- Connects a chiller's coolant tank to the clear hose that shows its level.
- Datum: the outer face of the tank's wall, which is 304 sheet, 1 mm thick and 140 mm across. The part sits radially in a 6.2 mm hole, centred 9 mm above the tank's floor.
- The wall's weld to the floor runs directly below; at least 4 mm above the floor must stay free for it.
- Foam 13 mm thick covers the wall. The hose must go on and be clipped outside it.
- Hose: silicone, 5 mm bore, 8 mm outside.
- Coolant: water-glycol or ethanol, −40 to 35 °C, under less than 0.1 m of liquid. The joint to the tank must stay tight for life.
- Quantity: 600 a year.

This fitting is welded into thin sheet, so it should hold itself straight while that happens. A 6 mm spigot enters the 6.2 mm hole and an 8 mm shoulder stops against the wall. The spigot is 2 mm long, so it passes through the 1 mm sheet and shows inside. The shoulder's lower edge is 5 mm above the floor, clear of the weld there.

The 8 mm body continues for 15 mm. That carries the hose tail through the 13 mm of foam, and the tail starts 2 mm outside it, where a clip can be closed.

The tail is 15 mm long and 5 mm in diameter, with two barbs of 5.6 mm that stretch the hose. A 3 mm bore runs right through and leaves 1 mm of wall under the tail.

It is turned, drilled and parted off from 304 bar in one set-up. The same steel as the tank makes a simple TIG joint.

CAD program (build123d, mm):

```python
"""Sight stub. z points out of the tank, from the spigot's inner end; the wall's outer face lies at z = 2."""

import math
from build123d import *

SKIN = 1
WELD_STEP = 2
SIGHT_D = 8
SIGHT_L = 32
SIGHT_TAIL = 15
SIGHT_HOSE = 5
TAIL = 20


def route(corners, radius):
    """Straights through the corners with an arc at each; one radius, or one for each corner."""
    p = [Vector(c) for c in corners]
    edges, last = [], p[0]
    for a, b, c, r in zip(p, p[1:], p[2:], radius if isinstance(radius, list) else [radius] * len(p)):
        u, v = (b - a).normalized(), (c - b).normalized()
        back = r * math.tan(math.radians(u.get_angle(v)) / 2)
        if (b - u * back - last).length > 0.001:
            edges.append(Edge.make_line(last, b - u * back))
        last = b + v * back
        if r:
            edges.append(Edge.make_tangent_arc(b - u * back, u, last))
    return Wire(edges + [Edge.make_line(last, p[-1])])


def outline(profile):
    """A profile of (radius, z) or (radius, z, fillet) as a line in the XZ plane."""
    return route([(p[0], 0, p[1]) for p in profile], [p[2] if len(p) > 2 else 0 for p in profile[1:]])


def turned(profile):
    with BuildPart() as part:
        revolve(Face(outline(profile + profile[:1])), Axis.Z)
    return part.part


def ring(d, bore, height, start=0):
    return turned([(bore / 2, start), (d / 2, start), (d / 2, start + height), (bore / 2, start + height)])


def barbs(d, root, way=1, length=TAIL):
    """A hose tail's profile from its tip to its root."""
    r, tip = d / 2, root + way * length
    teeth = [p for k in range(int(length // 7) + 1) for p in ((r * 1.12, tip - way * (5 * k + 3.5)), (r, tip - way * (5 * k + 5)))]
    return [(r - 0.3, tip), *teeth[:4 if length < TAIL else 6], (r, root)]


SIGHT_BORE = 3
SIGHT_STUB = [*barbs(SIGHT_HOSE, SIGHT_L - SIGHT_TAIL, length=SIGHT_TAIL), (SIGHT_D / 2, SIGHT_L - SIGHT_TAIL), (SIGHT_D / 2, 0)]


def bored(profile, bore):
    return turned([(bore / 2, profile[0][1]), *profile, (bore / 2, profile[-1][1])])


blank = bored(SIGHT_STUB, SIGHT_BORE)
d = SIGHT_D
start = 0
length = 2 * SKIN

with BuildPart() as part:
    add(blank)
    add(ring(d + 1, d - WELD_STEP, length, start), mode=Mode.SUBTRACT)

result = part.part
```
